Two roof covers of a drone meet at a joint across its back, and rain must not drip through onto the electronics. This part closes the joint from below and stays on the rear cover.

Positions run aft from the joint's middle:

- Rear cover: 0.5 mm sheet, front edge at +0.4 mm.
- Front hatch: lifts off upward, edge at −0.4 mm. Its rim's underside lies 4.5 mm below the outer surface.
- Foam tape 5 mm wide and 3 mm thick seals the rim, and wants squeezing by a third.
- Outer section: 140 mm wide, flat sides, 40 mm top corners, 120 mm high above the frame's top edge.
- Frame: side walls flush with the outer surface, 3.1 mm thick with the upright legs of their stiffeners. The stiffeners' flat flanges, 11 mm below the frame's top edge, reach 10.1 mm in. The deck between them carries the electronics.
- Free space: from −10 to +3.5 mm.
- Load: the tape's squeeze only.
- 40 a year.

The tape sets the main size. Squeezed from 3 to 2 mm under a rim 4.5 mm deep, it needs a shelf 6.5 mm below the outer surface. The shelf reaches from −5.5 mm, just past the tape, back to the rear cover.

There a short web steps up to a 2.9 mm wide foot, bonded inside the cover's sheet. The result is a Z-section arch with 1.2 mm walls. It follows the roof and both sides, and ends 1 mm above the frame. Water that gets into the joint runs along the shelf and down the sides.

The shelf's face lies 6.5 mm in and the frame's wall is only 3.1 mm thick, so from an open joint the water would drip off 3.4 mm inside the wall, onto the stiffener's flange. That has no rim along its inner edge, so the water would run over it and down to the deck. The lowest 10 mm of the joint is therefore filled with neutral-cure silicone on each side, from the shelf to the outer surface and sloping outward, and the water leaves down the outside of the frame. This is done at assembly with the hatch closed, and with the hatch's and the frame's edges waxed so that both covers still lift off. The filling stays on this part.

Sheet metal would need a Z bent round two 40 mm corners. Sintered PA12 gives the arch in one piece without a tool, which suits 40 a year.

The part in build123d (millimetres):

```python
"""Cover sill. Bonded in the rear cover's front end; it reaches under the front hatch.
At assembly, silicone fills the lowest 10 mm of the joint on each side and leads the water out.

x runs aft from the aircraft's nose, z up from the ground; the joint's middle is x = 862."""

from math import cos, hypot, radians, sin
from build123d import *

MID_X = 990
HALF_W = 70
TOP_Z = 528
TOP_R = 40
BAY_HALF = 714
BAY_FRONT = MID_X - BAY_HALF
FRAME_TOP = 408
SHELL_T = 0.5
FORMER_X = (867, 1290, 1523)
FORMER_T = 3
HATCH_X = (BAY_FRONT, 505, 862)
HATCH_RIM = 4.5
HATCH_GAP = 0.4
SILL_DEPTH = HATCH_RIM + 2
SILL_W = 5.5
SILL_T = 1.2
NOSE_TOP = 470
NOSE_R = 52
HATCH_ROWS = [(BAY_FRONT, HALF_W, 380, NOSE_TOP, 5, NOSE_R), (420, HALF_W, 380, 501, 5, 47), (569, HALF_W, 380, 521, 5, 42), (720, HALF_W, 380, TOP_Z, 5, TOP_R), (870, HALF_W, 380, TOP_Z, 5, TOP_R)]
GLUE = 0.1


def polar(r, angle):
    return r * cos(radians(angle)), r * sin(radians(angle))


def brick(xs, ys, zs):
    (x0, x1), (y0, y1), (z0, z1) = sorted(xs), sorted(ys), sorted(zs)
    return Solid.make_box(x1 - x0, y1 - y0, z1 - z0, Plane((x0, y0, z0)))


def both(size):
    return -size / 2, size / 2


def blend(rows, x):
    """The row at x on smooth curves through the rows that never overshoot them."""
    rates = [[(v - u) / (b[0] - a[0]) for u, v in zip(a, b)] for a, b in zip(rows, rows[1:])]
    slopes = [rates[0], *([2 * p * q / (p + q) if p * q > 0 else 0 for p, q in zip(a, b)] for a, b in zip(rates, rates[1:])), rates[-1]]
    if not rows[0][0] < x < rows[-1][0]:
        k = 0 if x <= rows[0][0] else -1
        return [v + s * (x - rows[k][0]) for v, s in zip(rows[k], slopes[k])]
    k = max(i for i, row in enumerate(rows) if row[0] < x)
    h = rows[k + 1][0] - rows[k][0]
    t = (x - rows[k][0]) / h
    return [(1 + 2 * t) * (1 - t) ** 2 * a + t * (1 - t) ** 2 * h * p + t * t * (3 - 2 * t) * b + t * t * (t - 1) * h * q for a, b, p, q in zip(rows[k], rows[k + 1], slopes[k], slopes[k + 1])]


def steps(a, b, count):
    return [a + (b - a) * k / (count - 1) for k in range(count)]


def section(x, half, z0, z1, r0, r1):
    """A fuselage section: flat sides, belly and back, with round corners."""
    arcs = []
    for y, z, r, start in ((half - r0, z0 + r0, r0, -90), (half - r1, z1 - r1, r1, 0), (r1 - half, z1 - r1, r1, 90), (r0 - half, z0 + r0, r0, 180)):
        arcs.append([Vector(x, y, z) + Vector(0, *polar(r, start + a)) for a in (0, 45, 90)])
    return Wire([edge for a, b in zip(arcs, arcs[1:] + arcs[:1]) for edge in (Edge.make_three_point_arc(*a), Edge.make_line(a[2], b[0]))])


def hull(rows, x0, x1, count, wall=0):
    """The fuselage from x0 to x1; with wall, the room inside it."""
    sections = []
    for x in steps(x0, x1, count):
        row = blend(rows, x)
        side, below, above = (wall * hypot(1, (b - a) / 2) for a, b in zip(blend(rows, x - 1)[1:4], blend(rows, x + 1)[1:4]))
        sections.append(section(x, row[1] - side, row[2] + below, row[3] - above, row[4] - min(side, below), row[5] - side))
    return Solid.make_loft(sections)


def roof_arch(x0, x1, outer, inner):
    """An arch above the frame, between two depths under the skin."""
    rows = [(*row[:4], 2 * SILL_DEPTH, row[5]) for row in HATCH_ROWS]
    return hull(rows, x0, x1, 2, outer).cut(hull(rows, x0 - 1, x1 + 1, 2, inner), brick((x0 - 5, x1 + 5), both(200), (300, FRAME_TOP + 1)))


def sill(x0, x1):
    return roof_arch(x0, x1, SILL_DEPTH, SILL_DEPTH + SILL_T)


edge, glue_line = HATCH_X[-1] + HATCH_GAP, SHELL_T + GLUE
with BuildPart() as part:
    add(roof_arch(edge, FORMER_X[0] - FORMER_T / 2 - 2 * GLUE, glue_line, glue_line + SILL_T))
    add(roof_arch(edge, edge + SILL_T, glue_line + SILL_T / 2, SILL_DEPTH + SILL_T / 2))
    add(sill(HATCH_X[-1] - SILL_W, edge + SILL_T))

result = part.part
```
